A milled box on a rate table protects an encoder, and needs a removable lid. The box's top is an octagon 160 mm across flats with corners cut 32, open over a 146 mm circle, with M4 threads at x ±72, y ±42 and at x ±42, y ±72 from its centre; connectors lie 1 mm below the rim, and a rubber cable block 28 wide stands 1.2 mm proud of it and has to be pressed flush. Someone may lean a hand on the middle with 100 N, in a laboratory; 40 a year.

Outline and holes follow the box, so the real choice is thickness. The lid must not touch connectors 1 mm below when a hand leans on it. Taken as a freely supported disc of 146 mm, 5052 sheet 2.28 mm thick sags 0.34 mm under 100 N. Sheet of 1.52 mm would sag 1.2 mm, more than I want over wiring that close.

The same stiffness helps press the rubber block down by its 1.2 mm. Eight 4.5 mm holes let the M4 screws find their threads without fitting, and a screw stands on each side of the block.

It is a flat part with no bends, so I laser-cut it. Tumbling takes off the sharp edge, and anodising finishes it.

The model, in build123d:

```python
"""Box lid."""

import math
from build123d import *

METRIC = {2.5: (0.45, 2.05, 2.9, 5.5), 3: (0.5, 2.5, 3.4, 6.5), 4: (0.7, 3.3, 4.5, 8), 5: (0.8, 4.2, 5.5, 10),
          6: (1, 5, 6.6, 11), 8: (1.25, 6.8, 9, 15), 12: (1.5, 10.5, 13.5, 20), 16: (1.5, 14.5, 17.5, 26)}
BOX_W = 160
BOX_CORNER = 32
LID_T = 2.28
LID_SCREW = (72, 42)
DOWN = (Align.CENTER, Align.CENTER, Align.MAX)


def four(x, y):
    return [(x, y), (-x, y), (-x, -y), (x, -y)]


def eight(x, y):
    return sorted(four(x, y) + four(y, x), key=lambda p: math.atan2(p[1], p[0]))


LID_SCREWS = eight(*LID_SCREW)


def level(z):
    return Plane.XY.offset(z)


def bore(face, points, d, depth, lead_in=0):
    """Plain holes, down from a face."""
    with Locations(face), Locations(*points):
        Cylinder(d / 2, depth, align=DOWN, mode=Mode.SUBTRACT)
        if lead_in:
            Cone(d / 2, d / 2 + lead_in, lead_in, align=DOWN, mode=Mode.SUBTRACT)


def clearance(face, points, size, depth, sunk=0):
    bore(face, points, METRIC[size][2], depth)
    if sunk:
        bore(face, points, METRIC[size][3], sunk)


def octagon(width, corner, face=Plane.XY):
    with BuildSketch(face) as outline:
        Rectangle(width, width)
        chamfer(outline.vertices(), corner)
    return outline.sketch


with BuildPart() as lid:
    extrude(octagon(BOX_W, BOX_CORNER), LID_T)
    clearance(level(LID_T), LID_SCREWS, 4, LID_T)

result = lid.part
```
